The nose of a toy car has two openings side by side, through which a red lens shows, and this trim frames them. Coordinates: x to the tail, y to the side, z up, in mm. Each opening has its corners at (y, z) = (0.9, 146), (18.6, 146.2), (19.8, 149), (18.2, 151.8) and (0.9, 151.4), or the mirror image, with 1.8 radii. The hood is 1.5 thick. Its outer skin runs through (-13, 0, 146.5), (-11.5, ±10, 146.5), (-7.2, ±20, 146.8), (-10.6, 0, 151), (-9.1, ±9.4, 151) and (-4.9, ±18.9, 151.5). The lens fills each opening except for a border all round, 1.33 wide at the outer ends and 1.43 at the middle, and its flange lies 1.7 behind the skin. Children pull at such trim, and it must not come off. 200,000 a year.

The border between hood and lens is 1.33 to 1.43 mm wide, so the trim becomes two thin frames with walls of 1.1 mm. Each has 0.15 mm play a side at the outer end of its opening and, through the draft, 0.25 mm at the middle. A thin solvent won't bridge that, so the cement must be a thickened one that fills the gap.

Two loose frames would have to be lined up by hand. A bridge 1.8 mm high joins them across the hood's middle post, so there is one part to place. It lies 0.1 mm off the skin and is 1 mm thick.

The frames stand 1.1 mm proud of the nose, which gives the grille its relief. Below and at the sides they reach 1.4 mm into the hood, nearly its whole wall, so the cement has a long face to hold and the frame can't be tilted out easily. Along the top, where the skin slopes back, their rear edge is blunted, and the outer face goes only about 1 mm in, less than half the wall there. They end short of the lens's flange.

I mould it in blue ABS: the colour needs no spraying, and it cements well to a hood of the same plastic. The gate is under one rim.

The model, in CadQuery:

```python
"""Grille."""

import math
import cadquery as cq

WALL = 1.5
DRAFT = 0.7
GAP = 0.1  # between a shell and what lies in it


def toward(a, b):
    return math.degrees(math.atan2(b[1] - a[1], b[0] - a[0]))


def step(a, length, angle):
    return (a[0] + length * math.cos(math.radians(angle)), a[1] + length * math.sin(math.radians(angle)))


HOOD_RINGS = [
    [(-14.8, 0, 128), (-13.3, 10.5, 128), (-9.2, 21, 128), (-3.6, 30, 128), (2.4, 38, 128), (10, 43, 128), (23, 45, 128), (38, 45.3, 128), (54, 45, 128), (72, 35, 128), (82, 0, 128)],
    [(-14.1, 0, 141), (-12.6, 10.3, 141), (-8.4, 20.6, 141), (-2.6, 29.3, 141), (3.4, 37, 141), (10.6, 42, 141), (23, 44.3, 142), (38, 44.7, 142), (54, 44.4, 142), (71, 34.5, 142), (81, 0, 142)],
    [(-13, 0, 146.5), (-11.5, 10, 146.5), (-7.2, 20, 146.8), (-1.1, 28.5, 147.3), (4.9, 35.7, 148), (11.6, 40.9, 149.5), (23.2, 43.5, 152), (38, 44, 153), (54, 43.7, 153), (70, 34, 153), (80, 0, 153)],
    [(-10.6, 0, 151), (-9.1, 9.4, 151), (-4.9, 18.9, 151.5), (1.3, 27.1, 152), (7, 33.7, 153), (13.2, 38.8, 154.6), (23.7, 41.8, 157.4), (38, 42.5, 159), (54, 42.2, 159.3), (68.5, 33, 159.5), (78, 0, 159.5)],
    [(-6, 0, 153.7), (-4.6, 8, 153.8), (-0.6, 16, 154.4), (5, 23.4, 155.4), (10.2, 29.4, 156.8), (15.8, 34.2, 158.5), (24.8, 37.4, 161.1), (38, 38.4, 163.1), (53.6, 38.2, 163.9), (66, 30, 164), (73, 0, 164)],
    [(2, 0, 156.4), (3, 5.5, 156.5), (5.6, 11, 157.1), (9.6, 16, 158.1), (14, 20, 159.1), (19, 23, 160.1), (27, 25, 161.4), (39, 26, 162.8), (52, 25.6, 163.9), (61, 19, 164.6), (65, 0, 165)],
    [(16, 0, 160.2), (16.2, 0.8, 160.23), (16.8, 1.6, 160.32), (18, 2.2, 160.5), (20, 2.7, 160.8), (23, 3, 161.25), (28, 3, 162), (36, 3, 163.2), (44, 3, 164.4), (49, 2, 165.15), (51, 0, 165.45)],
]
KIDNEY, KIDNEY_RIM = [(0.9, 146), (18.6, 146.2), (19.8, 149), (18.2, 151.8), (0.9, 151.4)], 1.2
GRILLE_LAND = [(3, 150.3), (9, 150.4), (15, 150.5), (20, 150.5)]
GRILLE_BRIDGE = ((-1.6, 1.6), (147.8, 149.6))


def whole(half, k=1):
    """An outline of the right side with its mirror image; k says which coordinate is y."""
    return half + [tuple(-c if i == k else c for i, c in enumerate(p)) for p in reversed(half) if p[k]]


def inset(outline, by):
    """A polygon moved inward."""
    out, n = [], len(outline)
    sign = math.copysign(1, sum(a[0] * b[1] - b[0] * a[1] for a, b in zip(outline, outline[1:] + outline[:1])))
    for i, p in enumerate(outline):
        a, b = toward(outline[i - 1], p), toward(p, outline[(i + 1) % n])
        turn = (b - a + 180) % 360 - 180
        out.append(step(p, by / math.cos(math.radians(turn / 2)), a + turn / 2 + 90 * sign))
    return out


def sculpt(rings, wall=0, count=18):
    """A smooth skin through rings, each given for the right side; with wall, the surface so far inside it. The last ring closes the top."""
    rings = [[cq.Vector(*p) for p in whole(r)] for r in rings]
    gaps = [sum((q - p).Length for p, q in zip(a, b)) / len(a) for a, b in zip(rings, rings[1:])]
    rates = [[(q - p) * (1 / h) for p, q in zip(a, b)] for a, b, h in zip(rings, rings[1:], gaps)]

    def gentle(p, q):
        return cq.Vector(*(2 * u * v / (u + v) if u * v > 0 else 0 for u, v in zip(p.toTuple(), q.toTuple())))

    slopes = [rates[0], *([gentle(p, q) for p, q in zip(a, b)] for a, b in zip(rates, rates[1:])), rates[-1]]
    grid = []
    for i in range(count):
        s, k = i * sum(gaps) / (count - 1), 0
        while k < len(gaps) - 1 and s > gaps[k]:
            s, k = s - gaps[k], k + 1
        t, h = s / gaps[k], gaps[k]
        grid.append([
            a * ((1 + 2 * t) * (1 - t) ** 2) + p * (t * (1 - t) ** 2 * h) + b * (t * t * (3 - 2 * t)) + q * (t * t * (t - 1) * h)
            for a, b, p, q in zip(rings[k], rings[k + 1], slopes[k], slopes[k + 1])
        ])
    wires, n = [], len(grid[0])
    for i, ring in enumerate(grid):
        if i == count - 1:
            inward = [cq.Vector(0, 0, -1)] * n
        else:
            onward = [q - p for p, q in zip(grid[max(i - 1, 0)], grid[i + 1])] if i else [cq.Vector(0, 0, 1)] * n
            inward = [
                ((ring[(j + 1) % n] - ring[j]).normalized() + (ring[j] - ring[j - 1]).normalized()).cross(onward[j]).normalized()
                for j in range(n)
            ]
        points = [p + v * wall for p, v in zip(ring, inward)]
        spline = cq.Edge.makeSpline(points[n // 2 :] + points[: n // 2], periodic=True, parameters=list(range(n + 1)))
        wires.append(cq.Wire.assembleEdges([spline]))
    return cq.Solid.makeLoft(wires)


def depth(solid, y, z):
    """Where a line along x enters a skin."""
    inside = cq.Edge.makeLine(cq.Vector(-50, y, z), cq.Vector(30, y, z)).intersect(solid)
    return min(v.X for v in inside.Vertices())


def hood_skin(wall):
    return sculpt(HOOD_RINGS, wall, count=22)


def nose_windows(grow=0, draft=0):
    start, end, r = -1, -20, 1.8 + grow
    by = abs(end - start) * math.tan(math.radians(draft))
    outline = inset(KIDNEY, -grow)
    wires = []
    for points, x, radius in ((outline, start, r), (inset(outline, by), end, r - by)):
        wire = cq.Wire.makePolygon([cq.Vector(x, y, z) for y, z in points], close=True)
        wires.append(wire.fillet2D(radius, wire.Vertices()))
    kidney = cq.Workplane(obj=cq.Solid.makeLoft(wires, True))
    return kidney.mirror("XZ", union=True)


def land(skin, edge):
    """Blunts the feather edge where a level face runs out into the sloping skin: all behind the skin at these (y, z)."""
    outline = whole([(depth(skin, y, z), y) for y, z in edge] + [(30, edge[-1][0])])
    return cq.Workplane("XY", origin=(0, 0, 148)).polyline(outline).close().extrude(12)


inner_skin = hood_skin(WALL - GAP)
(y0, y1), (z0, z1) = GRILLE_BRIDGE
bridge = (
    cq.Workplane("XY")
    .box(15, y1 - y0, z1 - z0, centered=False)
    .translate((-20, y0, z0))
    .cut(hood_skin(-GAP))
)

result = (
    nose_windows(-GAP, DRAFT)
    .cut(inner_skin)
    .cut(land(inner_skin, GRILLE_LAND))
    .union(bridge)
    .intersect(hood_skin(-1.1))
    .cut(nose_windows(-KIDNEY_RIM, DRAFT))
)
```
